Two side rails carry the camera lift of a sewer crawler. Please design the cross member that keeps them at their distance near the middle.

The rails are 4 mm stainless plates whose inner faces stand 78 mm apart. Each has a 5.5 mm hole on the member's axis, reached from outside. The carriage's flat top plate lies 6.5 mm below that axis and must not be touched. A bought clip will hold a thin cable on the member; we choose the clip to suit your section.

When the machine hangs from its sling, the rails are drawn together with up to 215 N. The part is often under dirty water. One is needed per machine, 200 a year.

This is a spacer in compression that must also hold the rails from spreading. A plain round rod does both: 10 mm in diameter, 78 mm long, with an M5 thread 9 mm deep in each end. Screws through the rails pull them against the rod's faces.

The load hardly matters: 215 N on the 59 mm² round the thread is under 4 MPa. The diameter comes from the end faces. After a 0.4 mm chamfer, a 10 mm rod bears on a ring 1.85 mm wide round the rail's 5.5 mm hole. An 8 mm rod would leave only 0.85 mm. A thicker rod would come closer to the top plate, from which this one stays 1.5 mm clear.

303 stainless bar needs only facing, chamfering, drilling and tapping, and no coating that the cable clip could rub through.

The model, in CadQuery:

```python
"""Tie rod."""

import cadquery as cq

BODY_X = 39

result = (
    cq.Workplane("XY")
    .circle(10 / 2)
    .extrude(BODY_X, both=True)
    .faces("<Z or >Z")
    .edges()
    .chamfer(0.4)
    .faces(">Z")
    .workplane()
    .hole(5, 9)
    .faces("<Z")
    .workplane()
    .hole(5, 9)
)
```
